The spring of a snap-action isolator pushes against a swivelling block, which also guides the rod inside the spring. Design that block.
- It swivels in 10 mm holes in two steel plates, each 2.5 mm thick and 22 mm apart. Datum: the holes' common axis, midway between the plates.
- The rod is 11.8 mm in diameter. It crosses the datum at right angles to the axis and slides 7 mm through the block in each throw.
- The spring surrounds the rod and is 20 mm across. Its end must bear 7 mm from the axis, square to the rod, over its whole width.
- The spring presses with up to 580 N.
- The block swings 11 degrees one way and 12 the other.
- Nothing may stand out beyond the plates' outer faces.
- It works greased, in dry air of up to 49 °C; 150 are made a year.

Two journals, a cross bore and a flat for the spring are all that this block needs. I turn it from free-cutting steel, mill the flat, drill the bore and zinc plate it.

The flat sets the body's diameter. Cut 7 mm from the axis of a 25 mm cylinder, it is 2 x √(12.5² - 7²) = 20.7 mm wide, just enough for the 20 mm spring. The body is 21.6 mm long, which leaves 0.2 mm to each plate.

The rod's bore is 12 mm, 0.2 mm over the rod. It runs through the middle of the body and leaves 4.8 mm of steel towards each journal.

The journals are 9.8 mm in diameter and measure 26 mm over their ends. At 27 mm they would be flush with the plates' outer faces only while the block stands midway. Once it drifts against a plate, one journal would stand out by 0.2 mm, which is not allowed. At 26 mm both stay at least 0.3 mm inside. Each takes half the force. With 0.4 mm lost to the chamfer, the pressure is 290 / (9.8 x 1.6) = 18 N/mm² while the block stands midway. On a journal that has drifted 0.2 mm inward it is 290 / (9.8 x 1.4) = 21 N/mm², still low enough for greased steel that turns only 23 degrees.

CAD program (CadQuery, mm):

```python
"""Toggle pivot."""

import cadquery as cq

PLATE = 2.5  # thickness of the two plates that carry the block
PLAY = 0.2  # from the body to each plate, and on the journals' diameter
SHAFT_CHAMFER = 0.4
JOURNAL_INSET = 0.5  # from each plate's outer face to the journal's end, more than the block can drift
TOGGLE_GAP = 22
PIVOT_D, PIVOT_JOURNAL, PIVOT_SEAT = 25, 10, 7
PLUNGER_D = 12

# the spring's seat
seat = cq.Workplane("XY").box(PIVOT_D, PIVOT_D, TOGGLE_GAP).translate((-PIVOT_SEAT - PIVOT_D / 2, 0, 0))

journal = (
    cq.Workplane("XY")
    .circle((PIVOT_JOURNAL - PLAY) / 2)
    .extrude(TOGGLE_GAP / 2 + PLATE - JOURNAL_INSET, both=True)
    .faces("<Z or >Z")
    .edges()
    .chamfer(SHAFT_CHAMFER)
)

plunger_hole = cq.Workplane("YZ").circle(PLUNGER_D / 2).extrude(PIVOT_D, both=True)

result = (
    cq.Workplane("XY")
    .circle(PIVOT_D / 2)
    .extrude(TOGGLE_GAP / 2 - PLAY, both=True)
    .cut(seat)
    .union(journal)
    .cut(plunger_hole)
)
```
